Each side of a toy astronaut's helmet carries an ear, at most 24 mm long, which covers part of the helmet's seam. Children will grab it.

- Datum: the axis of a 2.3 mm case screw that runs front to back inside the helmet. The ear's own axis crosses it at right angles and points outward, 6 degrees above level.
- The helmet's surface is about 6.4 mm out from the datum at the seam. It falls away by about 2.5 mm at 8.5 mm ahead of the seam, and by 1.7 mm at 8.5 mm behind.
- The screw is bare for 2.1 mm, between two bosses, right on the seam. The seam can be notched there, up to 7.2 x 2.5 mm.
- Outward pull: 90 N.
- Stand no more than 14 mm out from the datum.
- Left and right ears from one tool, 200,000 in all each year.

The case screw that closes the helmet can hold the ear as well, so the cap needs no fastener of its own. From a hollow ABS dome with a 1.4 mm wall, a lug reaches in through the seam and the screw passes through it. The lug is 6.6 mm wide and 2.1 mm thick, which fills the gap between the bosses. Beside its 2.6 mm hole, 90 N gives 90 / (4 x 2.1) = 11 MPa.

The dome's edge is cut to the helmet's curve, which is steeper in front than behind. A cross web braces the lug and bears on the helmet, so a push doesn't go to the lug alone. The shape is the same above and below its axis, so one cap turns over to fit either side.

It is moulded along its axis, with a side pin for the hole. The tip is 11.6 mm out, with a raised oblong on it for looks.

The part in CadQuery (millimetres):

```python
"""Ear cap."""

import math
import cadquery as cq

HEIGHT = 130
FLANK = [(42.1, 13, 27.6, 13.3), (43.4, 20, 29.2, 21), (45.9, 34, 32.2, 35.5), (47.7, 48, 34.2, 49), (48.8, 62, 35.3, 62.5),
         (48.8, 76, 35.3, 75.5), (47.9, 90, 34.5, 88.5), (45.9, 102, 32.9, 99), (42.4, 111.3, 30.5, 106), (36.8, 118.8, 27, 111.3),
         (29.5, 124.1, 22.5, 114.8), (17.8, 128.3, 14.5, 117.4), (0, HEIGHT, 0, 118.5)]
FRONT, REAR = -1, 1
DEPTH = {FRONT: 15, REAR: 18}
PAST = 0.6  # each half is widest this far past the parting, which gives its rim draft
RIB = 1.1
DRAFT = 1
EAR_X = 41.8
EAR = [(2, 9.9), (6, 9.6), (8.2, 9), (9.7, 7.7), (10.5, 6), (10.8, 4.4)]  # height along the axis, half length
EAR_OVAL, EAR_WALL, EAR_DISC, EAR_TIP = 0.86, 1.4, (10.6, 7.6), 11.6
EAR_LUG_W, EAR_LUG_T = 6.6, 2.1
CLEAR_D = 2.6


def lean(length, angle=DRAFT):
    return abs(length) * math.tan(math.radians(angle))


def evenly(rows, count=13):
    """Rows at even steps along a curve through the given ones: a loft through uneven sections bulges."""
    curve = cq.Edge.makeSpline([cq.Vector(*row) for row in rows])
    return [curve.positionAt(k / (count - 1)).toTuple()[:len(rows[0])] for k in range(count)]


def ear_saddle():
    """The helmet's side as the ear meets it, in the ear's own axes: z outward."""
    x, _, flat_x, _ = FLANK[6]
    crest, reach = x + 0.35 - EAR_X, EAR[0][1] + 1
    drop = lambda side, y: (x - flat_x) * (1 - math.sqrt(1 - ((y + PAST) / (DEPTH[side] + PAST)) ** 2))
    points = [(side * y, crest - drop(side, y))
              for side, y in ((FRONT, reach), (FRONT, reach / 2), (REAR, 0), (REAR, reach / 2), (REAR, reach))]
    return (
        cq.Workplane("YZ")
        .spline(points)
        .lineTo(40, points[-1][1])
        .lineTo(40, -30)
        .lineTo(-40, -30)
        .lineTo(-40, points[0][1])
        .close()
        .extrude(40, both=True)
    )


def ear_dome(inset):
    sections = []
    rows = evenly(EAR)
    for k, (z, half) in enumerate(rows):
        turn = math.radians(85 * (k / (len(rows) - 1)) ** 2)
        less = inset * math.cos(turn)
        edge = cq.Edge.makeEllipse(half - less, half * EAR_OVAL - less, pnt=cq.Vector(0, 0, z - inset * math.sin(turn)))
        sections.append(cq.Wire.assembleEdges([edge]))
    return cq.Workplane(obj=cq.Solid.makeLoft(sections))


def make_ear_cap():
    top, r = EAR[-1][0], EAR_LUG_W / 2
    # the case screw passes through the lug
    lug = (
        cq.Workplane("XZ")
        .moveTo(-r, 0)
        .threePointArc((0, -r), (r, 0))
        .lineTo(r + lean(top), top - 1)
        .lineTo(-r - lean(top), top - 1)
        .close()
        .moveTo(0, 0)
        .circle(CLEAR_D / 2)
        .extrude(EAR_LUG_T, both=True)
    )
    lug = lug.intersect(
        cq.Workplane("XY", origin=(0, 0, top))
        .rect(2 * EAR_LUG_W, EAR_LUG_T + 2 * lean(top, 0.6))
        .extrude(-top - EAR_LUG_W, taper=0.6)
    )
    # the web braces the lug and bears on the helmet
    web = (
        cq.Workplane("XY", origin=(0, 0, top))
        .rect(RIB + lean(top), 3 * EAR[0][1])
        .extrude(-top, taper=0.6)
    )
    disc = (
        cq.Workplane("XY", origin=(0, 0, top - 0.8))
        .slot2D(*EAR_DISC)
        .extrude(EAR_TIP - top + 0.8, taper=3)
    )
    return (
        ear_dome(0)
        .union(disc)
        .faces(">Z").edges().fillet(0.6)
        .cut(ear_dome(EAR_WALL).cut(web))
        .cut(ear_saddle())
        .union(lug)
    )


result = make_ear_cap()
```
